- Brings the turning of an outside operating arm through the wall of a gas-filled switch tank to a crank inside. It turns 56°.
- Datum: the crank's outer face; distances run outward.
- Crank: 10 mm plate behind the datum, fixed to the shaft for good; a spring pulls it with 1,770 N at -36 mm.
- Bearings: two plain bushes of 25 mm bore, at 2.5 to 14 mm and 37.5 to 52.5 mm. The first has a 35 mm flange facing the crank.
- Two O-rings in a surrounding sleeve run on the shaft at 60 and 67.5 mm. They are pushed on from outside.
- Arm hub: from 86 to 117 mm, removable, held by an M8 bolt from outside. The arm's middle lies at 121 mm.
- Load: 600 N at 301 mm, or 181 N m. Gas at 0.07 MPa pushes outward.
- SF6 inside; rain and heavy pollution outside, -25 to +40 °C.
- 500 a year.

A 600 N pull must pass through a shaft that the seals can still slide over. The outer end is therefore a hexagon of 21 mm, its corners turned down to 23 mm, followed by a 2 mm taper that leads the O-rings onto the 25 mm journal.

This hexagon is the tightest section: 181,000 / (0.188 x 20.95³) = 105 MPa in shear, against about 119 MPa at yield for 304. It ends 0.5 mm short of the hub's face, so the M8 bolt pulls the hub onto the shoulder.

Inside, a 34 mm collar runs against the flanged bush with 0.2 mm of play. It holds the shaft against the gas, which pushes with 491 mm² x 0.07 = 34 N.

The 30 mm tail has two flats, 26 mm apart, that key it in the crank. A 4 mm chamfer at its end takes the weld.

The shaft is turned from stainless bar, as one end stands in the weather; hexagon and flats are milled.

The model, in FreeCAD:

```python
"""Input shaft."""

import math

import FreeCAD as App
import Part
from FreeCAD import Vector

FRAME_Y = (263, 518, 730)
FRAME_T = 8
PLATE_T = 8
PILLAR_L = 85
REAR_Y = FRAME_Y[2] + FRAME_T + PLATE_T
FRONT_Y = REAR_Y + PILLAR_L
CRANK_T = 10
CRANK_Y = FRONT_Y - 7
INPUT_D = 25
INPUT_AF = 21
INPUT_TAIL = 30
INPUT_FLATS = 26
INPUT_COLLAR = 34
INPUT_THREAD = 20
BOSS_BACK = 3
BUSH_FLANGE_T = 1.5
END_PLAY = 0.2
HUB_Y = 910
HUB_L = 31


def section(*corners):
    """Half the section of a round piece, as radius and height."""
    points = [Vector(u, 0, v) for u, v in corners]
    return Part.Face(Part.makePolygon(points + points[:1]))


r, tail, shoulder, end = INPUT_D / 2 - 0.04, INPUT_TAIL / 2 - 0.02, HUB_Y - CRANK_Y, HUB_Y + HUB_L - 0.5 - CRANK_Y
thrust = FRONT_Y - BOSS_BACK - BUSH_FLANGE_T - END_PLAY - CRANK_Y

shaft = section((0, -CRANK_T), (tail - 4, -CRANK_T), (tail, -CRANK_T + 4), (tail, 0), (INPUT_COLLAR / 2, 0),
                (INPUT_COLLAR / 2, thrust), (r, thrust), (r, shoulder - 2), (r - 0.7, shoulder),
                (0, shoulder)).revolve(Vector(0, 0, 0), Vector(0, 0, 1), 360)  # lead-in for the seals

for x in (INPUT_FLATS / 2, -INPUT_FLATS * 1.5):
    shaft = shaft.cut(Part.makeBox(INPUT_FLATS, INPUT_TAIL, CRANK_T, Vector(x, -INPUT_TAIL / 2, -CRANK_T)))

corner_r = (INPUT_AF - 0.05) / 2 / math.cos(math.radians(30))
corners = [Vector(corner_r * math.cos(math.radians(a)), corner_r * math.sin(math.radians(a)), shoulder)
           for a in range(30, 390, 60)]
hexagon = Part.Face(Part.makePolygon(corners + corners[:1])).extrude(Vector(0, 0, end - shoulder))
hexagon = hexagon.common(Part.makeCylinder(11.5, end - shoulder, Vector(0, 0, shoulder)))
shaft = shaft.fuse(hexagon).removeSplitter()

shaft = shaft.cut(Part.makeCylinder(4, INPUT_THREAD, Vector(0, 0, end - INPUT_THREAD)))  # M8

result = shaft
Part.show(result)
```
